When our disconnect switch snaps open, its crossbar flies down and needs a soft landing at both ends. Two equal pads share the job, so we need 6,000 a year.

The bar and its blades weigh about 0.13 kg and arrive at an estimated 2 m/s. They should stop within 2.3 mm, because beyond that the crank meets its own hard stop. Afterwards the switch's spring keeps the bar pressed on the pads with about 55 N in all, for as long as the switch is off. The crank's pin presses about 20 mm from the middle of one pad and 80 mm from that of the other.

Each pad sits on a moulded wall of the housing, on a face at least 12 mm wide and 25 high. On one wall a guide rib of the bar covers a corner of that face, about 3 mm wide and 6 high from the housing's floor. Both pads therefore sit with their middle 16 mm from the floor. With the switch off, the bar's flat underside is 6 mm from that face. The air is dry and reaches 40 °C.

Each pad has to take about half the bar's energy: 0.5 × 0.13 kg × (2 m/s)² / 2 = 0.13 J. A plain block of rubber does that, and it can be cut from sheet with a steel-rule die, with no mould to pay for. It is cemented to the wall.

The thickness is 6 mm, which fills the gap, so the bar rests on the pads at off. The face is 10 × 16 mm and fits on the wall with a margin.

With rubber of 60 Shore A, I estimate about 130 N/mm. Then 0.13 J squeezes a pad by √(2 × 130 N mm / 130 N/mm) ≈ 1.4 mm. The nearer pad carries about 55 N × 80 / 100 = 44 N of the spring's push, which adds 44 / 130 ≈ 0.3 mm. That makes about 1.8 mm, which is still inside the 2.3 mm allowed. This is to be tested, since rubber is stiffer in a fast blow. The standing load is small: even all 55 N on one pad's 160 mm² is 0.34 MPa.

The part in OpenSCAD (millimetres):

```openscad
// Buffer. Two of them stop the crossbar as the switch flies open; the crank has its own stop in the base

$fn = 96;

buffer = [10, 16];
buffer_t = 6;

translate([-buffer[0] / 2, -buffer[1] / 2, 0])
    cube([buffer[0], buffer[1], buffer_t]);
```
